This leg is one of two that carry a small robot's neck and touch screen above a steel base plate. Datum: the table under the neck's axis; x sideways, y back, z up.

- Foot, on the plate at z 15: M3 screws from below at (−62, −28) and (−62, −3), 3 mm dowel at (−62, −15.5).
- Top, under the neck plate at z 140: M3 screws at (−40, −44), (−40, 8), (−38, −26), (−38, 26), 3 mm dowel at (−38, −35).
- Screen housing: its back leans back 12° through y −69.5, z 120. M3 screws at x −65, 27 below and 4 above that point along the slope. A rim fits over the corner at x −72, 12 above.

A computer fills x ±50 and needs side air at z 70 to 98. The base opening is ±55 wide, ±68 at the foot. Pressing the screen at its top corner puts 12 N on the upper screw. The opposite-hand leg holds 7.4 mm lead bundles at y 28, z 62 and 92; one drawing serves both. 100 a year.

Three faces at three angles, lightly loaded, suit one piece of bent sheet. I use 2 mm 5052, which bends without cracking at a 2 mm inside radius. The web stands at x −52 to −54, 2 mm clear of the computer and inside the base opening.

The foot and the screen flange bend outwards, where their screws are; the ledge bends inwards under the neck plate. At the screen flange, 12 N on an 11 mm lever bends about 24 mm of sheet: 132 N·mm / 16 mm³ = 8 MPa. Thinner sheet would do for strength, but this has to hold the screen steady.

Bends don't place holes well, so the holes are drilled in a jig after bending. Dowel holes are 3.1 mm and screw holes 3.4 mm, so the dowels locate. The foot's 4.2 mm holes take clinch nuts, as its screws come from below. A 56 × 52 mm window lets air reach the computer. Two pairs of slots take the cable ties; on this hand they stay empty.

The model, in FreeCAD:

```python
"""Left leg."""

import math

import FreeCAD as App
import Part
from FreeCAD import Vector

SHEET = 2
PLATE_T = 3
LEAD_IN = 0.5
CLEAR_M3 = 3.4
DOWEL = (3, 10)
DOWEL_PLAY = 0.1
TIE_SLOT = (3.5, 2)
CLINCH_D = 4.2
DECK_Z = 46
PLATE_Z = 12
PLATE_TOP = PLATE_Z + PLATE_T
FRAME_HALF, FRAME_TOP, FRAME_FRONT, FRAME_BACK, BEND_R = 54, 143, -52, 36, 2
FRAME_FOOT, FOOT_FRONT, FOOT_BACK, KNEE_Z = 67, -35, 4, 26
FOOT_X = 62
FRAME_SCREWS = [(side * FOOT_X, y) for y in (-28, -3) for side in (-1, 1)]
BASE_DOWELS, NECK_DOWELS = [(side * FOOT_X, (FOOT_FRONT + FOOT_BACK) / 2) for side in (-1, 1)], [(-38, -35), (38, -35)]
FLANGE_HALF = 72
FLANGE_LOW = -36
FLANGE_HIGH = 12
LEG_WINDOW, LEG_WINDOW_AT, LEG_WINDOW_R, LEDGE_X, BEND_RELIEF = (56, 52), (-8, 96), 8, 32, 3
LEDGE_Z, LEDGE_SCREWS = FRAME_TOP - PLATE_T - SHEET, [(x, y) for y in (-44, 8) for x in (-40, 40)]
LOOP_Z = 92
TIE_Y = 28
BUNDLE_D = 7.4
LEAN, SCREEN_Y, SCREEN_Z = 12, -93, 125
HOUSING_DEPTH = 24
SCREEN_SCREWS = [(u, v) for v in (-27, 4) for u in (-65, 65)]
GROMMET_AT = (84, 10, 62)
DOME_LEGS = [(x, y) for y in (-26, 26) for x in (-38, 38)]
FLIP = App.Rotation(Vector(1, 0, 0), 180)
SCREEN = App.Placement(Vector(0, SCREEN_Y, SCREEN_Z), App.Rotation(Vector(1, 0, 0), 90 - LEAN))
LEG_TIES = [(TIE_Y, LOOP_Z), (TIE_Y, GROMMET_AT[2])]
TIE_SLOTS = [(y, z + side * (BUNDLE_D + TIE_SLOT[1]) / 2) for y, z in LEG_TIES for side in (-1, 1)]


def on_screen_back(v, behind=0):
    """y and z of a point on the back of the screen housing."""
    point = SCREEN.multVec(Vector(0, v, -HOUSING_DEPTH - behind))
    return point.y, point.z


def leg_outline():
    """y and z round the flat of a frame leg, from the foot's bend up the front to the top bend and down the back."""
    low, high, bend = PLATE_TOP + SHEET + BEND_R, LEDGE_Z - BEND_R, SHEET + BEND_R
    front = [on_screen_back(v, bend + back) for v, back in ((FLANGE_LOW, BEND_RELIEF), (FLANGE_LOW, 0), (FLANGE_HIGH, 0), (FLANGE_HIGH, BEND_RELIEF))]
    return [(FOOT_FRONT, low), (FOOT_FRONT, KNEE_Z), *front, (FRAME_FRONT, high - BEND_RELIEF), (FRAME_FRONT, high),
            (FRAME_BACK, high), (FRAME_BACK, DECK_Z), (FOOT_BACK, KNEE_Z), (FOOT_BACK, low)]


def leg_holes():
    """Place and diameter of each hole in the right leg's foot, ledge and flange; z runs into the sheet."""
    foot = [(FRAME_SCREWS, CLINCH_D), (BASE_DOWELS, DOWEL[0] + DOWEL_PLAY)]
    ledge = [(LEDGE_SCREWS + DOME_LEGS, CLEAR_M3), (NECK_DOWELS, DOWEL[0] + DOWEL_PLAY)]
    faces = [(App.Placement(Vector(0, 0, PLATE_TOP), App.Rotation()), App.Rotation(), foot),
             (App.Placement(Vector(0, 0, LEDGE_Z + SHEET), App.Rotation()), FLIP, ledge),
             (SCREEN * App.Placement(Vector(0, 0, -HOUSING_DEPTH), App.Rotation()), FLIP, [(SCREEN_SCREWS, CLEAR_M3)])]
    return [(face * App.Placement(Vector(x, y, 0), turn), d) for face, turn, holes in faces for spots, d in holes for x, y in spots if x > 0]


def rounded_window(size, at, radius):
    """Cutter for a window with round corners in the flat of the right leg."""
    (w, h), (y, z) = size, at
    box = Part.makeBox(SHEET, w, h, Vector(FRAME_HALF - SHEET, y - w / 2, z - h / 2))
    return box.makeFillet(radius, [e for e in box.Edges if e.BoundBox.XLength > SHEET / 2])


def bent_flap(flat, length, place):
    """Quarter bend round the origin and the flat that runs on from it along x, extruded along z."""
    bend, diagonal = SHEET + BEND_R, math.sqrt(0.5)
    outer = Part.Arc(Vector(-bend, 0, 0), Vector(-bend * diagonal, -bend * diagonal, 0), Vector(0, -bend, 0))
    inner = Part.Arc(Vector(0, -BEND_R, 0), Vector(-BEND_R * diagonal, -BEND_R * diagonal, 0), Vector(-BEND_R, 0, 0))
    profile = Part.Wire([
        outer.toShape(),
        Part.LineSegment(Vector(0, -bend, 0), Vector(flat, -bend, 0)).toShape(),
        Part.LineSegment(Vector(flat, -bend, 0), Vector(flat, -BEND_R, 0)).toShape(),
        Part.LineSegment(Vector(flat, -BEND_R, 0), Vector(0, -BEND_R, 0)).toShape(),
        inner.toShape(),
        Part.LineSegment(Vector(-BEND_R, 0, 0), Vector(-bend, 0, 0)).toShape(),
    ])
    return Part.Face(profile).extrude(Vector(0, 0, length)).transformed(place.toMatrix())


def make_right_leg():
    inner, bend = FRAME_HALF - SHEET, SHEET + BEND_R
    points = [Vector(inner, y, z) for y, z in leg_outline()]
    web = Part.Face(Part.makePolygon(points + points[:1])).extrude(Vector(SHEET, 0, 0))
    windows = [rounded_window(LEG_WINDOW, LEG_WINDOW_AT, LEG_WINDOW_R)]
    windows += [rounded_window(TIE_SLOT, at, LEAD_IN) for at in TIE_SLOTS]
    web = web.cut(windows)

    upright = App.Rotation(Vector(1, 0, 0), 90)
    # ledge under the neck plate
    ledge = bent_flap(FRAME_HALF - bend - LEDGE_X, FRAME_BACK - FRAME_FRONT,
                      App.Placement(Vector(FRAME_HALF - bend, FRAME_BACK, LEDGE_Z - BEND_R),
                                    upright * App.Rotation(Vector(0, 0, 1), 180)))
    # foot, and the flange that carries the screen
    foot = bent_flap(FRAME_FOOT - inner - bend, FOOT_BACK - FOOT_FRONT,
                     App.Placement(Vector(inner + bend, FOOT_BACK, PLATE_TOP + bend), upright))
    flange = bent_flap(FLANGE_HALF - inner - bend, FLANGE_HIGH - FLANGE_LOW,
                       SCREEN * App.Placement(Vector(inner + bend, FLANGE_LOW, -HOUSING_DEPTH - bend),
                                              App.Rotation(Vector(1, 0, 0), -90)))
    leg = web.multiFuse([ledge, foot, flange]).removeSplitter()

    holes = [Part.makeCylinder(d / 2, SHEET).transformed(place.toMatrix()) for place, d in leg_holes()]
    return leg.cut(holes)


result = make_right_leg().mirror(Vector(0, 0, 0), Vector(1, 0, 0))
Part.show(result)
```
